A small pump on a spraying drone is held by M5 screws that run right across a box-section bracket, 30 mm deep with 2 mm walls, into the tank behind. This part must keep the screws from crushing the bracket. Measured from the bracket's face at the tank, the far wall's inside is at 2 mm and the pump's foot rests at 30 mm. The wall under the foot has a 10 mm hole on the screw's axis, and the far wall a 5.5 mm one. Allow 3 kN in each screw. There are four places a drone, 1,600 a year, and spray can reach them.

A screw across a hollow section needs something solid beside it. A plain sleeve drops through the 10 mm hole and stands on the inside of the far wall. At 28 mm long it ends level with the bracket's face, so the pump's foot rests on the sleeve and the bracket together.

The outside is 8 mm, which leaves 1 mm all round in the hole and still lets the end stand on the far wall, just outside the rim of the 5.5 mm hole. The bore is 6.2 mm, loose on an M5 screw, so the sleeve needn't line up exactly.

Its section is 20 mm2. At 3 kN that is 149 MPa, which 6061-T6 takes without yielding. Only the length matters, so it is parted from tube of the right size and faced at both ends.

The model, in CadQuery:

```python
"""Cross sleeve. z = 0 is its end on the far wall's inside, 2 mm from the bracket's face at the tank; z runs toward the pump's foot."""

import cadquery as cq

TUBE_W = 30
TUBE_WALL = 2
SLEEVE_D, SLEEVE_BORE = 8, 6.2  # outside and bore, loose on an M5 screw
CROSS_SLEEVE_L = TUBE_W - TUBE_WALL

result = (
    cq.Workplane("XY")
    .circle(SLEEVE_D / 2)
    .circle(SLEEVE_BORE / 2)
    .extrude(CROSS_SLEEVE_L)
)
```
